The gripper servo of a desktop robot arm swings this lever through about 36° to work the fingers. From the servo's axis, the neighbours are a single-arm horn on the outer face, with a 7 mm hub reaching 3.2 mm through the lever and a 2.2 mm tapping screw at 13.5 mm, and an M3 screw with a nylon locking patch at 24 mm that clamps a 4 mm sleeve upright on the same face, as the pivot of a coupler. The servo can stall at 0.18 N m. Nothing is greased, and 300 levers are made each year.

At stall the coupler loads the lever's end crosswise with 0.18 N m / 24 mm = 7.5 N, so a small flat bar will do. It is laser-cut from 3 mm acrylic, which suits the reach of the hub.

The bar is 7 mm wide and widens to 11 mm round the 7.1 mm hub hole, where nearly 2 mm of wall is left. Fillets of 2 mm blend the two, as a sharp inner corner could start a crack.

A close 2.3 mm hole for the horn's screw keys the lever to the horn together with the hub. Bending is greatest there: 7.5 N × 10.5 mm = 79 N mm, or about 3.3 MPa.

The hole at 24 mm is drilled out and tapped M3, so the pivot screw needs no nut behind the lever. The screw is only seated, as hard tightening would strip a thread in acrylic, and its nylon patch keeps the swinging coupler from turning it back.

CAD program (OpenSCAD, mm):

```openscad
// Crank.

$fn = 96;

T = 3;  // cast acrylic sheet, picked to measure 2.9 to 3.05
TAPPED_D = 3;  // M3, drilled out of a cut pilot hole and tapped
HORN_SCREW_HOLE_D = 2.3;  // close on the screw: with the hub it keys the plate to its horn
HUB_HOLE_D = 7.1;  // takes the hub of a servo horn
HORN_SCREW_R = 13.5;
CRANK_L = 24;
CRANK_W = 7;
CRANK_HUB_R = 5.5;
CRANK_BLEND = 2;

eps = 0.01;


// Round holes through the sheet.
module holes(d, places) {
    for (p = places)
        translate([p[0], p[1], -eps])
            cylinder(d = d, h = T + 2 * eps);
}

// Holes for a horn's hub at x, and for a screw in each of its arms.
module horn_seat(x, ways) {
    holes(HUB_HOLE_D, [[x, 0]]);
    holes(HORN_SCREW_HOLE_D, [for (way = ways) [x + way * HORN_SCREW_R, 0]]);
}

module outline() {
    offset(r = -CRANK_BLEND) offset(delta = CRANK_BLEND) {
        circle(CRANK_HUB_R);
        hull()
            for (x = [0, CRANK_L])
                translate([x, 0])
                    circle(d = CRANK_W);
    }
}

module crank() {
    difference() {
        linear_extrude(T) outline();
        horn_seat(0, [1]);
        holes(TAPPED_D, [[CRANK_L, 0]]);
    }
}

crank();
```
